The upper deck of a small eight-motor drone holds four arms beneath it and the battery on top. We need 200 a year. From the midpoint between the four arm roots, x right, y to the nose, in mm:
- Arms: M3 screws at (±18.5, ±33) and (±10, ±33). A 2.5 mm m6 dowel at (0, ±33) must sit tight in the deck. Each arm pulls up with 7 N, outboard of its outer screw by 42 mm at the rear and 43 mm at the front.
- M3 spacers: (±10, −95) and (±10, 52).
- A flight controller hangs under that midpoint on a 16 or 20 mm square (M2) or a 30.5 mm square (M3).
- The battery is up to 72 x 35. It lies on a 2 mm pad, which lifts it over the screw heads, and is held by a 15 mm strap that mustn't creep along.
- A 14 mm wide lens pivots at y = 68, 12.5 below the deck, and swings up to 45° through the deck's level.
- A camera mount bears on the deck at x = ±8.5 to ±12.5, as far as y = 77.
- Bared wires mustn't short to it.

Phenolic laminate insulates, and a router cuts the whole outline from 2 mm sheet. Only the dowel holes need more: they are reamed to 2.48 mm, so that the dowels press in.

The arms bend the deck across its width with 7 × 42 = 294 N·mm. The narrower strip between windows at the roots, the rear one, is 14.75 mm long. If it took all of that alone, the stress would be 294 / (14.75 × 2²/6) = 30 MPa, against about 100 for the laminate.

Ears carry the 30.5 mm holes. The waist between them is 18 mm long, so the 15 mm strap lies there and can't creep past them. With a flight controller on the 16 mm square it must bunch up a little between the screws.

At the nose the deck splits into two horns, 4 mm wide and reaching y = 80, which carry the camera mount. The 17 mm notch between them gives the raised lens 1.5 mm on each side.

The part in CadQuery (millimetres):

```python
"""Top plate."""

import math
import cadquery as cq

DECK_T = 2
M2_CLEAR, M3_CLEAR = 2.2, 3.2  # ISO 273, fine
M3_CLOSE = 3.1
ROOT_X, ROOT_Y = 18.5, 33
ROW_X = 10
TAIL_Y = -95
NOSE_Y = 52
EAR_R = 3.5
BODY_X = ROW_X + EAR_R
LOBE_X = 21.8
WAIST_X = 11.7
NOSE_X = 12.5
TOP_END = 80
NOTCH_X, NOTCH_Y = 8.5, 68  # between the horns, for the tilted lens
NOSE_WINDOW = (54.5, 8, 20)  # y, width and length, under the camera mount
SMALL_SQUARE, MID_SQUARE, LARGE_SQUARE = 16, 20, 30.5
BOARD_WINDOW, WINDOW_R, RIB_W = 11, 2, 3
TOP_WINDOWS = [(19.5, 8.5, 12.5), (-19.5, 8.5, 12.5), (-51.5, 7, 22), (-77, 7, 23)]  # y, width and length of each pair
TAIL_END, BOARD_EAR = TAIL_Y - EAR_R, LARGE_SQUARE / 2
TOP_TAIL = [(5, TAIL_Y - 1.8, 3), (7.5, TAIL_END, 3), (BODY_X, TAIL_END, 3.4), (BODY_X, -90, 10), (WAIST_X, -83, 10), (WAIST_X, -54, 15), (14, -41, 4)]
TOP_FLANK = [(BODY_X, 9, 2), (BOARD_EAR + EAR_R, BOARD_EAR - 2.5, 3), (BOARD_EAR + EAR_R, BOARD_EAR + 2.5, 3), (BODY_X, 24.5, 2.5), (LOBE_X, ROOT_Y - 3.5, 2.5), (LOBE_X, ROOT_Y + 3.3, 1.2)]
TOP_SHOULDER = (BODY_X, 40, 4)
NOSE = [(BODY_X, NOSE_Y + 1, 6), (NOSE_X, NOSE_Y + 4, 6)]
HORNS = [(NOSE_X, TOP_END, 1.5), (NOTCH_X, TOP_END, 1.5), (NOTCH_X, NOTCH_Y, 4)]
DOWEL_TIGHT = 2.48
SIDES = (-1, 1)
ROOT_POINTS = [(s * ROOT_X, y) for y in (-ROOT_Y, ROOT_Y) for s in SIDES]
INNER_POINTS = [(s * ROW_X, y) for y in (-ROOT_Y, ROOT_Y) for s in SIDES]
END_POINTS = [(s * ROW_X, y) for y in (TAIL_Y, NOSE_Y) for s in SIDES]
DOWEL_POINTS = [(0, s * ROOT_Y) for s in SIDES]


def outline(corners):
    """A polygon of (x, y, radius) corners."""
    path = cq.Workplane("XY")
    for i, (x, y, radius) in enumerate(corners):
        corner = cq.Vector(x, y)
        back = (cq.Vector(*corners[i - 1][:2]) - corner).normalized()
        ahead = (cq.Vector(*corners[(i + 1) % len(corners)][:2]) - corner).normalized()
        half_angle = back.getAngle(ahead) / 2
        setback = radius / math.tan(half_angle)
        start = corner + back * setback
        middle = corner + (back + ahead).normalized() * (radius / math.sin(half_angle) - radius)
        end = corner + ahead * setback
        path = path.lineTo(start.x, start.y) if i else path.moveTo(start.x, start.y)
        path = path.threePointArc((middle.x, middle.y), (end.x, end.y))
    return path.close()


def about_y(half):
    return half + [(-x, y, r) for x, y, r in reversed(half) if x]


def cross_slots(inner, outer, width):
    """Four diagonal slots between two bolt circles."""
    return (
        cq.Workplane("XY")
        .polarArray((inner + outer) / 4, 45, 360, 4)
        .slot2D((outer - inner) / 2 + width, width)
        .extrude(DECK_T)
    )


def windows(points, width, length):
    """Cutters for rounded windows centred on the points."""
    return (
        cq.Workplane("XY")
        .pushPoints(points)
        .rect(width, length)
        .extrude(DECK_T)
        .edges("|Z")
        .fillet(WINDOW_R)
    )


def fore_and_aft(half):
    """A flank from the rear root to the front root."""
    return [(x, -y, r) for x, y, r in reversed(half)] + half


plate = outline(about_y(TOP_TAIL + fore_and_aft(TOP_FLANK) + [TOP_SHOULDER] + NOSE + HORNS)).extrude(DECK_T)

# Slots for the 16 and 20 mm squares, round a window
plate = plate.cut(cross_slots(SMALL_SQUARE * math.sqrt(2), MID_SQUARE * math.sqrt(2), M2_CLEAR))
plate = plate.cut(windows([(0, 0)], BOARD_WINDOW, BOARD_WINDOW))

for y, width, length in TOP_WINDOWS:
    plate = plate.cut(windows([(s * (width + RIB_W) / 2, y) for s in SIDES], width, length))
plate = plate.cut(windows([(0, NOSE_WINDOW[0])], *NOSE_WINDOW[1:]))

result = (
    plate.faces(">Z")
    .workplane(origin=(0, 0, 0))
    .pushPoints(ROOT_POINTS + INNER_POINTS)
    .hole(M3_CLOSE)
    .pushPoints(DOWEL_POINTS)
    .hole(DOWEL_TIGHT)
    .pushPoints(END_POINTS)
    .hole(M3_CLEAR)
    .rarray(LARGE_SQUARE, LARGE_SQUARE, 2, 2)
    .hole(M3_CLEAR)
)
```
